- Turns a pipette's lead screw; 3,000 a year.
- Datum: screw axis; z up from the cone ends (mm).
- Shaft: 4 across, with a flat 1.6 from the axis. Its end face is at z = 170.55.
- Clamped between an encoder disc, top at z = 163.8, and the upper bearing's inner ring, 5.2 across. The part of the bearing that stands still starts at 5.3 across. A lock nut above pulls that ring down until it seats on the shaft's end face.
- Pinion: brass, 9 teeth, module 0.4, 20°, shift +0.35, thinned by 0.04, z 166.5 to 170.5, 12.6 from the axis. Ratio 6:1.
- Light gate at one side: reaches in to 6.4 from the axis, and up to z = 165.9.
- Posts round the wheel leave 22.5 across. The bearing's housing, 13 across, starts at z = 170.6.
- Torque at stall: 12 × 6 = 72 N mm, both ways; about 830 rpm. The clamped faces also pass 80 N of thrust (estimate).
- Position is read on the screw, so backlash is harmless. 4 to 40 °C.

The light gate sits where a plain disc-shaped gear would go. The teeth therefore run above it, from z = 167 to 170, and a hub reaches down past the gate to the encoder disc.

Acetal suits it: it runs dry on brass, and teeth, hub and bore come out of one mould. With 54 teeth and a shift of −0.35 the wheel is 22.1 mm across and clears the posts by 0.2 mm. Its teeth are thinned by 0.1 mm, which leaves room for the plastic's growth: 10.8 × 0.00011 × 20 °C = 0.02 mm in radius.

The hub ends at z = 170.6, 0.05 mm above the shaft's end face. The lock nut squeezes it by that much and then seats on steel, so the plastic is held but not crushed. A flat in the bore carries the 72 N mm.

The bearing's inner ring is only 5.2 mm across. A hub with a top 5.8 mm across would overhang the ring by 0.3 mm all round and could rub on the part of the bearing that stands still. The 0.6 mm of hub above the web is therefore 5.1 mm across, which leaves a wall of 0.5 mm round the bore.

The web is recessed to 1.8 mm, which keeps the moulding's thickness more even. The mould's gate sits on a small pad on the web, away from the clamped faces.

CAD program (CadQuery, mm):

```python
"""Gear wheel."""

import math
import cadquery as cq

DRAFT = 0.6
LOWER_BEARING = (4, 9, 4, 5.6)
DISC_Z = 163.5
GEAR_Z = 167
UPPER_Z = 170.6
GATE_PAD = (8.3, UPPER_Z + 0.2)
MODULE = 0.4
WHEEL_TEETH = 54
SHIFT = 0.35
GEAR_W = 3
WHEEL_BACKLASH = 0.1
DISC_T = 0.3
FLAT_AT = 1.6
BORE_DRAFT = 0.55


def level(z):
    return cq.Workplane("XY", origin=(0, 0, z))


def turned(*profile):
    """The solid of revolution about z of a closed profile of (radius, z)."""
    return cq.Workplane("XZ").polyline(profile).close().revolve(360, (0, 0, 0), (0, 1, 0))


def pillar(x, y, d, z0, z1, draft=DRAFT):
    """A round pillar along z that widens from z0 to z1."""
    length = abs(z1 - z0)
    return cq.Workplane(obj=cq.Solid.makeCone(
        d / 2, d / 2 + length * math.tan(math.radians(draft)), length,
        cq.Vector(x, y, z0), cq.Vector(0, 0, z1 - z0),
    ))


def gear(plane, teeth, shift, backlash, width):
    """An involute spur gear, 20 degrees, with a tooth on +x."""
    pitch, angle = MODULE * teeth / 2, math.radians(20)
    base, tip, root = pitch * math.cos(angle), pitch + MODULE * (1 + shift), pitch - MODULE * (1.25 - shift)
    middle = (root + tip) / 2
    thick = MODULE * (math.pi / 2 + 2 * shift * math.tan(angle)) - backlash

    def flank(r):
        roll = math.acos(min(base / r, 1))
        return thick / (2 * pitch) + math.tan(angle) - angle - math.tan(roll) + roll

    def spot(r, a):
        return (r * math.cos(a), r * math.sin(a))

    step = 2 * math.pi / teeth
    outline = plane.moveTo(*spot(root, -flank(root)))
    for a in (k * step for k in range(teeth)):
        outline = (
            outline
            .threePointArc(spot(middle, a - flank(middle)), spot(tip, a - flank(tip)))
            .lineTo(*spot(tip, a + flank(tip)))
            .threePointArc(spot(middle, a + flank(middle)), spot(root, a + flank(root)))
            .lineTo(*spot(root, a + step - flank(root)))
        )
    return outline.close().extrude(width)


def flatted(plane, r, flat):
    """A circle with a flat at x = flat."""
    y = math.sqrt(r**2 - flat**2)
    return plane.moveTo(flat, y).threePointArc((-r, 0), (flat, -y)).close()


wheel = gear(level(GEAR_Z), WHEEL_TEETH, -SHIFT, WHEEL_BACKLASH, GEAR_W)
wheel = wheel.cut(turned((4.2, GEAR_Z), (8.6, GEAR_Z), (8.4, GEAR_Z + 1.2), (4.2, GEAR_Z + 1.2)))
wheel = wheel.union(turned((0, DISC_Z + DISC_T), (3.9, DISC_Z + DISC_T), (4.2, GEAR_Z + 1.2), (2.55, GEAR_Z + GEAR_W), (2.55, UPPER_Z), (0, UPPER_Z)))  # the top stays within the upper bearing's inner ring
wheel = wheel.union(pillar(GATE_PAD[0], 0, 2, GATE_PAD[1], GEAR_Z + GEAR_W))  # keeps the gate off the faces that are clamped

# the flatted bore widens downwards
bore_r, bore_flat = LOWER_BEARING[0] / 2 + 0.01, FLAT_AT + 0.01
widening = (UPPER_Z - DISC_Z) * math.tan(math.radians(BORE_DRAFT))
bore = flatted(level(UPPER_Z), bore_r, bore_flat).workplane(offset=DISC_Z - UPPER_Z)
bore = flatted(bore, bore_r + widening, bore_flat + widening).loft(combine=False)
wheel = wheel.cut(bore)

result = wheel
```
